Background: in a hand-built toy walker, short rods pass motion from cranks to legs, or guide a leg to keep it upright. One rod must serve six places, either way up and either way round, so that pupils cannot fit it wrongly.

Requirements, in mm:

- Join two parallel pins 37.5 apart, turning freely on both.
- Pins are 4.8 in diameter. All end in a barbed head, 0.95 long, that stands out 0.4 and, where the rod is the last part on the pin, must not project beyond the rod. Some also have a collar 5.9 across that enters the rod's opposite face by 0.55.
- Adjacent parts leave a layer 3.7 thick.
- Push or pull up to 2.5 N along the rod.
- Click on and pull off by hand; dry, indoors.
- Quantity: 300,000 a year.

Fitting either way up and either way round means full symmetry where it matters: both eyes are alike, and each is recessed on both faces, to take a barbed head or a collar.

The eyes are 8.4 mm across with 5.0 mm bores, which gives 0.2 mm of running play. Beside the recess about 1 mm of wall remains. A thickness of 3.5 mm leaves 0.2 mm endwise in the layer.

Load hardly matters. A bar 3.2 mm wide over 37.5 mm buckles above 100 N, against 2.5 N applied. Its section is set by moulding instead: a groove 1.1 mm wide on each face leaves a 1.2 mm web between flanges about 1 mm wide, thick enough to fill and thin enough to cool evenly.

It is injection moulded in ABS, parted in the middle plane and drafted both ways, in a plain two-plate mould. A small round pip stands in the groove near one eye.

CAD program (CadQuery, mm):

```python
"""Link. Drive link and guide link, along x from one eye. Both eyes are recessed on both faces, so it fits in every place and any way round."""

import math
import cadquery as cq

DRAFT = 1  # degrees, on moulded walls
SLOPE = math.tan(math.radians(DRAFT))
EDGE = 0.4  # rounding of the edges that fingers touch
ROUND = 0.3  # of small edges and inside corners
LEAD = 0.3  # lead-in of pins and bores
PLAY = 0.2  # running clearance on a diameter
LINK_LENGTH = 37.5
THICK = 3.5
EYE_D = 8.4
PIN_D = 4.8
HEAD = 0.95
RECESS = 0.75  # the head lies sunk in the eye, in a recess this much wider than the neck on each side
BAR_WIDTH, BAR_GROOVE = 3.2, 1.1
WEB = 1.2
BLEND = 0.8
PIP_D = 1.2
PIP_SUNK = 0.1
LINK_PIP_X = 4.6


def link_outline():
    """Two eyes joined by a bar, with blends where the bar meets the eyes."""
    r, y = EYE_D / 2, BAR_WIDTH / 2
    # a blend runs from (x, y) on the bar to (eye_x, eye_y) on the eye
    x = math.sqrt((r + BLEND) ** 2 - (y + BLEND) ** 2)
    eye_x, eye_y = (v * r / (r + BLEND) for v in (x, y + BLEND))
    return (
        cq.Workplane("XY")
        .moveTo(x, -y)
        .lineTo(LINK_LENGTH - x, -y)
        .tangentArcPoint((LINK_LENGTH - eye_x, -eye_y), relative=False)
        .threePointArc((LINK_LENGTH + r, 0), (LINK_LENGTH - eye_x, eye_y))
        .tangentArcPoint((LINK_LENGTH - x, y), relative=False)
        .lineTo(x, y)
        .tangentArcPoint((eye_x, eye_y), relative=False)
        .threePointArc((-r, 0), (eye_x, -eye_y))
        .tangentArcPoint((x, -y), relative=False)
        .close()
    )


def eye_bore():
    """The bore of an eye about z = 0, with recesses for a pin's head at both ends."""
    r, face = (PIN_D + PLAY) / 2, THICK / 2
    recess = [
        (r, face - HEAD),
        (r + LEAD, face - HEAD + LEAD),
        (PIN_D / 2 + RECESS - HEAD * SLOPE, face - HEAD + LEAD),
        (PIN_D / 2 + RECESS, face),
    ]
    lower = [(x, -z) for x, z in reversed(recess)]
    return (
        cq.Workplane("XZ")
        .polyline([(0, -face), *lower, *recess, (0, face)])
        .close()
        .revolve(360, (0, 0), (0, 1))
    )


# A flat moulding about z = 0: drafted both ways, its edges rounded
bar = (
    link_outline()
    .extrude(THICK / 2, taper=DRAFT)
    .faces(">Z")
    .edges()
    .fillet(EDGE)
    .mirror("XY", union=True)
)

# pocketed from both faces down to the web
groove = cq.Sketch().rect(LINK_LENGTH - EYE_D, BAR_GROOVE).vertices().fillet(EDGE)
pocket = (
    cq.Workplane("XY", origin=(LINK_LENGTH / 2, 0, -THICK / 2))
    .placeSketch(groove)
    .extrude((THICK - WEB) / 2, taper=DRAFT)
    .faces(">Z")
    .edges()
    .fillet(ROUND)
)
bar = bar.cut(pocket).cut(pocket.mirror("XY"))

# A round pip on the web, up to just under the face
pip = (
    cq.Workplane("XY", origin=(LINK_PIP_X, 0, 0))
    .circle(PIP_D / 2)
    .extrude(THICK / 2 - PIP_SUNK, taper=DRAFT)
)
bar = bar.union(pip)

bore = eye_bore()
result = bar.cut(bore).cut(bore.translate((LINK_LENGTH, 0, 0)))
```
